- Seals a motor's signal lead where it leaves the encoder cover, to IP55.
- Datum: centre of a slot on the cover's outer face, z outward.
- Slot: 13 × 8 mm with round ends, wide enough for the lead's plug.
- Lead: round, 5.5 mm, straight out along z. Its jacket continues inward to z = −4.
- Outlet piece, screwed down over the slot: its pocket has round ends, is 15.8 × 11.8 mm at the cover and 4.2 mm deep. A ferrule on the lead sits beyond it.
- The outlet rests on the cover, so the pocket's depth is fixed.
- 20,000 a year.

The slot is far larger than the lead, because the plug has to pass it. The seal must therefore close on the cover round the slot and on the lead in its middle.

I mould a block of NBR, 15 × 11 mm with round ends, which overlaps the slot by 1 mm or more all round. It is 5 mm high in a pocket of 4.2 mm. Screwing the outlet down squeezes it by 16 %: it presses on the cover, spreads into the 0.4 mm at its sides, closes on the lead and bulges a little way down the slot. The bore is 5.5 mm, the lead's own size.

A neck of 13.2 × 8.2 mm reaches 4 mm into the slot. It is 0.1 mm over size on each side, so it stays put during assembly, centres the block and keeps the jacket off the slot's metal edge.

The model, in CadQuery:

```python
"""Encoder seal."""

import cadquery as cq

GROMMET_SQUEEZE = 0.4
COVER_SLOT = (8, 13)  # passes the encoder plug
ENCODER_LEAD_D = 5.5
ENCODER_BUSH = (11, 15)
ENCODER_BUSH_H = 5
JACKET_IN = 4  # the encoder lead keeps its jacket, and its seal, right through the cover's wall


def oblong(size, height, more=0.0):
    """A slot of (wide, long) that lies along y, grown by more."""
    return cq.Workplane("XY").slot2D(size[1] + more, size[0] + more, 90).extrude(height)


# squeezed lengthwise, it seals on the cover and closes on the lead; its neck lines the cover's slot
seal = (
    oblong(ENCODER_BUSH, ENCODER_BUSH_H)
    .union(oblong(COVER_SLOT, -JACKET_IN, GROMMET_SQUEEZE / 2))
    .faces(">Z")
    .workplane(origin=(0, 0, 0))
    .hole(ENCODER_LEAD_D)
)

result = seal
```
